The connector end of a drone's slide-on battery pack needs a closing cap. The datum is the XT60's axis on the case's end face. The case has M2 inserts 21.7 mm either side at 3 mm up, and 21.2 mm either side at 15.5 mm down. The XT60 is female, with a body 15.8 x 8.2 x 8 mm and a keyed nose 13.6 x 6.4 mm; the aircraft's plug meets it 14 mm out. A seven-way balance socket, 18.2 x 4.1 x 7.5 mm with a 19.8 x 5.7 x 1 mm flange at its back, lies 13.7 mm lower and faces the same way. Both arrive with their leads already on, two of 5 mm and seven of 0.9 mm. A separate stay stands on the case's end face and takes the mating push: its 2 mm web backs the XT60 and parts the two poles, reaching 5.1 mm above the axis, and its foot backs the balance socket. The aircraft's dock starts 14.8 mm out and reaches 6.5 mm below the axis, up to 16 mm either side. Parting the plug takes 20 N. Round spring seats press on the case's upper shoulders as the pack slides in. Outdoors; 150 a year.

Because the connectors come with their leads on, they go in from the case side, each against a lip. The XT60's lip is 0.8 mm thick. A 20 N pull shears it round the plug's body, over roughly 38 mm², about 0.5 MPa. Behind the plug 5.2 mm stay open to the case, so the 5 mm leads can cross there.

The cap ends 14 mm out, and this face is the pack's stop on the dock. Below it a tongue runs on to 21 mm and carries the balance socket, recessed 1 mm. The tongue's top lies 9 mm below the XT60's axis, so it passes 2.5 mm under the dock.

The upper part continues the case's round shoulders, and a 0.8 mm chamfer leads them under the spring seats. Four M2 screws hold the cap, with their heads sunk 2 mm. It is ASA for the sun, printed on the face that meets the case, with supports from the bed.

The part in CadQuery (millimetres):

```python
"""Pack rear cap. The XT60's axis meets the case's end face at x 0, y 108, z -14.5; +y points out of the case, and +z is up."""

import math
import cadquery as cq

SIDES = (-1, 1)
M2_CLEAR = 2.4
PLAY = 0.3                                  # between prints that slide
PACK_END = 122
PLUG_Z = -14.5
PLUG_W = 15.8
PLUG_H = 8.2
CELL_Z = -20.5
LOBE_X = 11.1
LOBE_R = 12.5
CASE_Y = (-109, 108)
CAP_STEP = 116
TONGUE_END = 129
PACK_TOP, PACK_BOTTOM, TONGUE_TOP = CELL_Z + LOBE_R, CELL_Z - LOBE_R, -23.5
BOSS_R = 3
LOW_BOSS = (21.2, -30)
HIGH_BOSS = (21.7, -11.5)
CAP_W, ROOM_END, PLUG_LIP = 38, 114, 0.8
HEAD_WELL = (4.2, 2)                                                    # the rear cap's screws lie sunk in their bosses
PLUG_SEAM, TONGUE_SLOT = (0.8, 0.6, 0.4), ((-14.6, -13.4), (PACK_END, PACK_END + 3))       # a line round the plug: offset, width, depth
PACK_PLUG_Y = PACK_END - PLUG_LIP
BALANCE_Z, BALANCE, BALANCE_FLANGE = -28.2, (18.2, 4.1, 7.5), (19.8, 5.7, 1)    # JST XHP-7: width, height, length
BALANCE_Y, ROOM_FLOOR = TONGUE_END - 1 - BALANCE[2], BALANCE_Z - BALANCE_FLANGE[1] / 2 - 0.2
LEAD_ROOM = [(18, ROOM_FLOOR), (18, -13.5), (14.5, PACK_TOP - 2)]
STAY_T = 2
STAY_TOP = -9.4


def mirrored(half):
    """A closed outline from its +x half."""
    return [*half, *((-x, y) for x, y in reversed(half) if x)]


def across(y, z=0):
    """The cross section at y: sketch x is x, sketch y is z, and the normal points forward."""
    return cq.Workplane("XZ", origin=(0, y, z))


def holes(points, y, d, depth):
    """Round tools from y: a positive depth runs forward, a negative one aft."""
    return across(y).pushPoints(points).circle(d / 2).extrude(depth)


def block(xs, ys, zs):
    return (
        cq.Workplane()
        .box(xs[1] - xs[0], ys[1] - ys[0], zs[1] - zs[0])
        .translate((sum(xs) / 2, sum(ys) / 2, sum(zs) / 2))
    )


def wide(w):
    return -w / 2, w / 2


LOW_BOSSES, HIGH_BOSSES = ([(s * x, z) for s in SIDES] for x, z in (LOW_BOSS, HIGH_BOSS))


def plug_nose(y, grow=0):
    """The XT60's keyed nose: one lobe square, the other bevelled."""
    x, z = 6.8 + grow, 3.2 + grow
    return across(y, PLUG_Z).polyline([(-x, -z + 2), (-x + 2, -z), (x, -z), (x, z), (-x + 2, z), (-x, z - 2)]).close()


y0, (width, height, thick) = CASE_Y[1], BALANCE_FLANGE
about_socket = lambda h: (BALANCE_Z - h / 2, BALANCE_Z + h / 2)

# the lobes run on between two flat sides, and their chamfered end leads in under the spring seats
side = CAP_W / 2
turn = math.asin((side - LOBE_X) / LOBE_R)
shoulder = CELL_Z + LOBE_R * math.cos(turn)
mid_x, mid_z = LOBE_X + LOBE_R * math.sin(turn / 2), CELL_Z + LOBE_R * math.cos(turn / 2)
part = (
    across(y0)
    .moveTo(-LOBE_X, PACK_TOP)
    .lineTo(LOBE_X, PACK_TOP)
    .threePointArc((mid_x, mid_z), (side, shoulder))
    .lineTo(side, PACK_BOTTOM)
    .lineTo(-side, PACK_BOTTOM)
    .lineTo(-side, shoulder)
    .threePointArc((-mid_x, mid_z), (-LOBE_X, PACK_TOP))
    .close()
    .extrude(y0 - PACK_END)
    .faces(">Y").edges(">Z or %CIRCLE").chamfer(0.8)
)
part = part.union(across(y0, CELL_Z).slot2D(2 * (LOBE_X + LOBE_R), 2 * LOBE_R).extrude(y0 - CAP_STEP))
part = part.union(block(wide(2 * LOW_BOSS[0]), (y0, TONGUE_END), (PACK_BOTTOM, TONGUE_TOP)))
# screw bosses along the pack, webbed to the lobes
for x, z in HIGH_BOSSES:
    web = (
        across(y0)
        .center(x - math.copysign(1.5, x), z - 1.5)
        .slot2D(2 * math.hypot(1.5, 1.5) + 2 * BOSS_R, 2 * BOSS_R, math.copysign(45, x))
        .extrude(y0 - CAP_STEP)
    )
    part = part.union(web)
part = part.union(across(y0).pushPoints(LOW_BOSSES).circle(BOSS_R).extrude(y0 - TONGUE_END))

# room for the leads, and a slot for the stay's tip
part = part.cut(across(y0).polyline(mirrored(LEAD_ROOM)).close().extrude(y0 - ROOM_END))
part = part.cut(block(wide(STAY_T + PLAY), (y0, ROOM_END), (PLUG_Z, STAY_TOP + 0.2)))

# plug and balance socket come from inside, with their leads on, each against a lip
part = part.cut(block(wide(PLUG_W + PLAY), (y0, PACK_PLUG_Y), (PLUG_Z - (PLUG_H + PLAY) / 2, PLUG_Z + (PLUG_H + PLAY) / 2)))
part = part.cut(plug_nose(PACK_PLUG_Y, PLAY / 2).extrude(-PLUG_LIP))
part = part.cut(block(wide(width + 0.4), (y0, BALANCE_Y + thick), about_socket(height + 0.4)))
part = part.cut(block(wide(BALANCE[0] + PLAY), (y0, TONGUE_END), about_socket(BALANCE[1] + PLAY)))
part = part.cut(block(wide(width + 0.6), (BALANCE_Y + 2 * thick, TONGUE_END), about_socket(height + 0.6)))       # takes a JST B7B-XH header's 19.9 x 5.75 shroud
for points, end in ((HIGH_BOSSES, CAP_STEP), (LOW_BOSSES, TONGUE_END)):
    part = part.cut(holes(points, y0, M2_CLEAR, y0 - end))
    part = part.cut(holes(points, end, *HEAD_WELL))

# the line round the plug, and the slot in the tongue
gap, line, deep = PLUG_SEAM
seam = (
    across(PACK_END, PLUG_Z)
    .rect(PLUG_W + 2 * (gap + line), PLUG_H + 2 * (gap + line))
    .extrude(deep)
    .edges("|Y").fillet(1 + line)
)
core = (
    across(PACK_END, PLUG_Z)
    .rect(PLUG_W + 2 * gap, PLUG_H + 2 * gap)
    .extrude(deep)
    .edges("|Y").fillet(1)
)
part = part.cut(seam.cut(core))
part = part.cut(block(*TONGUE_SLOT, (TONGUE_TOP - 1, TONGUE_TOP)))

result = part
```
